One of these closes each end of a belt-driven axis, carries the belt pulley and takes the motor. Heights are from the beam's underside, widths from its centre plane.

- Beam end: 60 × 60, M6 threads at ±24, height 6.
- Two studs stand 9.5 mm out at ±24, height 54. Their heads are 7 mm in diameter, with a 4.2 mm neck centred 4.3 from the joint.
- Two 10 mm rods stand 7.5 out at ±27.35, height 45. They locate the block.
- Pulley: crosswise axis at height 35.5, 40.2 in diameter, 27 wide. The belt's outside radius is 21.7.
- Two bearings, 47 outside and 9 wide, start 15 from the centre; the pulley's shoulders stop them inward.
- Motor on either side: 47 mm spigot, four M6 on a 42 mm square. The coupling's 30 mm hub stands 9.5 out of the side face, so spigot and screws belong to a hollow adapter that carries the motor.
- Where no motor sits, a snap-in cap closes the bore. Its beads need a groove 48 in diameter and 1.85 wide, 3.5 inside the side face.
- Loads: 2,700 N from the belt, 19 N m, and the carriage stopping against the inner face.
- 1,200 a year.

Bearings and motor spigot share one diameter, so a single 47 mm bore runs through the block. It is milled from 6061-T6 bar, with both bearing seats bored in the same set-up, and anodised black. Circlip grooves hold the bearings from outside.

The body is 80 wide, 59 long and 63 high. A 29 × 46.4 window lets the belt in from the beam.

Two M6 screws pass right through below the bore. At height 54 such screws would run into the bearings, so the studs enter blind 7.7 mm sockets instead, and M5 dog-point grubs from the sides catch behind their collars.

One rod enters a 10.1 mm round socket. The other enters a slot 10.9 wide and 10.1 high, which stops rotation but forgives an error in rod spacing. M5 grubs clamp both. Two more sockets at height 15, with their grub threads, take no rod on this axis and can be left out.

The circlip grooves leave 1.25 mm of wall at the outer face. That is the price of the short block.

The part in build123d (millimetres):

```python
"""Pulley block. The outer face is at y = 0."""

from types import SimpleNamespace as Sizes
from build123d import *

NEAR = (0, -1, 0)
FAR = (0, 1, 0)
BOTH = (-1, 1)
CORE = {3: 2.5, 4: 3.3, 5: 4.2, 6: 5, 8: 6.8, 10: 8.5}
CLEAR = {3: 3.4, 4: 4.5, 5: 5.5, 6: 6.6, 8: 9, 10: 11}  # ISO 273 medium
LEAD_IN = 0.5
BEAD = Sizes(high=0.35, w=5, ramp=30, slit=1.2, groove=48, groove_w=1.85)  # two on each snap-in cap, on tabs slit free of its skirt
TOP_SLOT = Sizes(lip=3.5, wide=15, deep=9)
MOTOR_BORE, MOTOR_SQUARE, MOTOR_THREAD, MOTOR_DRILL = 47, 42, 10, 12  # motor face: centring bore, four M6
ROLLER = Sizes(bore=12, d=35, wide=15.9, hub=18)  # LFR 5201 track roller
SHIM = 1
SHIM_POCKET = 0.5
A = Sizes(rail_w=60, rail_h=60, length=744, rod=10, rod_z=45, roller_x=48, roller_reach=20.65, roller_y=53,
          width=144, top=79, bottom=31, body=148, plate=10, bay=67, slot_x=48, slot_mouth=10, side_slots=(),
          screws=[(25.5, 69, 8)], nipple=(50, 43), felt=6, backing=140, at=35)
C = Sizes(rail_w=80, rail_h=40, length=400, rod=12, rod_z=20, roller_x=59.25, roller_reach=21.75, roller_y=79,
          width=190, top=70, bottom=3, body=202, plate=12, bay=80, slot_x=63, slot_mouth=10.5, side_slots=(12.5, 30),
          screws=[(35, 55, 10), (74, 50, 8), (88, 10, 4)], nipple=(64.5, 17.5), felt=8, backing=168, at=21)
A.pockets = [(1, 18.5, 62.7, 77), (32.7, 57.5, 53, 68), (32.7, 38.5, 66, 77), (59, 70, 53, 77), (55.5, 70, 33, 51.5), (32.7, 54, 33, 37)]
C.pockets = [(1, 34.2, 42.7, 68), (35.8, 53.5, 42.7, 68), (43.2, 65, 28.5, 41.2), (55, 65, 42.7, 52), (55, 69.5, 48, 59), (72.5, 84.5, 50.8, 68),
             (66.5, 84.5, 33, 45), (76, 84.5, 40, 49.2), (70, 93, 16, 31.5), (66.5, 73, 28.5, 31.5), (43.2, 84, 5, 11.5), (70, 84, 8, 14.5)]
for unit in (A, C):
    unit.top_slot = Sizes(mouth=unit.slot_mouth, **vars(TOP_SLOT))
    unit.rod_x = unit.roller_x - unit.roller_reach
    unit.shim_seat = unit.rod_z + ROLLER.wide / 2 + SHIM
    unit.shoulder = unit.shim_seat - SHIM_POCKET
    unit.rollers = [(sx * unit.roller_x, sy * unit.roller_y) for sx in BOTH for sy in BOTH]
    unit.ports = [(sx * x, z, m) for x, z, m in unit.screws for sx in BOTH]
    unit.stroke = unit.length - unit.body - 2 * unit.plate
A_PORT_SQUARE = 48
A_PORT_LOW = (A.rail_h - A_PORT_SQUARE) / 2
A_PORT_HIGH = A_PORT_LOW + A_PORT_SQUARE
A_GROOVE_LOW = A.rail_h - A.rod_z
BLOCK = Sizes(w=80, h=63, long=59, edge=2.5, axis_y=26, axis_z=35.5, screw=65, head_d=10.5, head_deep=6.2,
              window_w=29, window_h=46.4, window_r=4.5, window_deep=30, socket=8, grub_y=54.5)
A_BEARING = Sizes(bore=30, d=47, wide=9, at=15)  # 6906
A_CLIP = Sizes(groove=49.5, slot=1.85, thick=1.75, inner=41, lug=6.4)  # DIN 472 - 47
STUD = Sizes(thread=10, head=7, long=9.5, neck=4.2, neck_w=4, relief=4.6, relief_w=2, slot=1, slot_deep=1.2, socket=7.7, socket_deep=10)
STUD_GRUB = Sizes(m=5, long=12, dog=3.5, dog_long=2.5)  # ISO 4028: its dog stands behind the stud's collar
ROD_SOCKET = 10.1
ROD_SLOT = 10.9
COVER = Sizes(d=51, thick=1.8, skirt=6.2, seat=3.5)
ABOVE = (Align.CENTER, Align.CENTER, Align.MIN)
CUT = Mode.SUBTRACT


def facing(point, way):
    return Location(Plane(origin=point, z_dir=way))


def holes(spots, way, *steps):
    """Stepped holes from each spot along way; a step is (diameter, depth)."""
    with Locations(*[facing(spot, way) for spot in spots]):
        for d, depth in steps:
            Cylinder(d / 2, depth, align=ABOVE, mode=CUT)


def cones(spots, way, d_from, d_to, depth, mode=CUT):
    with Locations(*[facing(spot, way) for spot in spots]):
        Cone(d_from / 2, d_to / 2, depth, align=ABOVE, mode=mode)


def countersinks(spots, way, d, hole):
    cones(spots, way, d, hole, (d - hole) / 2)


def lead_ins(spots, way, d):
    countersinks(spots, way, d + 2 * LEAD_IN, d)


def motor_spots(u, v):
    return [(u + su * MOTOR_SQUARE / 2, v + sv * MOTOR_SQUARE / 2) for su in BOTH for sv in BOTH]


ROD_SOCKETS = [(A.rod_x, BLOCK.long, A.rod_z), *[(s * A.rod_x, BLOCK.long, A_GROOVE_LOW) for s in BOTH]]

with BuildPart() as block:
    Box(BLOCK.w, BLOCK.long, BLOCK.h, align=(Align.CENTER, Align.MIN, Align.MIN))
    chamfer(block.edges().filter_by(Axis.X).group_by(Axis.Z)[-1].sort_by(Axis.Y)[0], BLOCK.edge)
    for s in BOTH:
        x, way = s * BLOCK.w / 2, (-s, 0, 0)
        holes([(x, BLOCK.axis_y, BLOCK.axis_z)], way, (MOTOR_BORE, BLOCK.w / 2))
        lead_ins([(x, BLOCK.axis_y, BLOCK.axis_z)], way, MOTOR_BORE)
        holes([(s * (A_BEARING.at + A_BEARING.wide), BLOCK.axis_y, BLOCK.axis_z)], (s, 0, 0), (A_CLIP.groove, A_CLIP.slot))
        holes([(x - s * COVER.seat, BLOCK.axis_y, BLOCK.axis_z)], way, (BEAD.groove, BEAD.groove_w))
        holes([(x, y, z) for y, z in motor_spots(BLOCK.axis_y, BLOCK.axis_z)], way, (6, MOTOR_THREAD - 1), (CORE[6], MOTOR_DRILL - 1))
        holes([(x, BLOCK.grub_y, z) for z in (A_GROOVE_LOW, A.rod_z)], way, (5, BLOCK.w / 2 - A.rod_x))
        holes([(x, BLOCK.grub_y, A_PORT_HIGH)], way, (STUD_GRUB.m, (BLOCK.w - A_PORT_SQUARE) / 2))
    with BuildSketch(Plane.XZ.offset(-BLOCK.long)):  # belt window
        with Locations((0, BLOCK.axis_z)):
            RectangleRounded(BLOCK.window_w, BLOCK.window_h, BLOCK.window_r)
    extrude(amount=BLOCK.window_deep, mode=CUT)
    holes([(s * A_PORT_SQUARE / 2, 0, A_PORT_LOW) for s in BOTH], FAR, (BLOCK.head_d, BLOCK.head_deep), (CLEAR[6], BLOCK.long))
    holes(ROD_SOCKETS, NEAR, (ROD_SOCKET, BLOCK.socket))
    with BuildSketch(Plane.XZ.offset(-BLOCK.long)):
        with Locations((-A.rod_x, A.rod_z)):
            SlotOverall(ROD_SLOT, ROD_SOCKET)
    extrude(amount=BLOCK.socket, mode=CUT)
    holes([(s * A_PORT_SQUARE / 2, BLOCK.long, A_PORT_HIGH) for s in BOTH], NEAR, (STUD.socket, STUD.socket_deep))

result = block.part
```
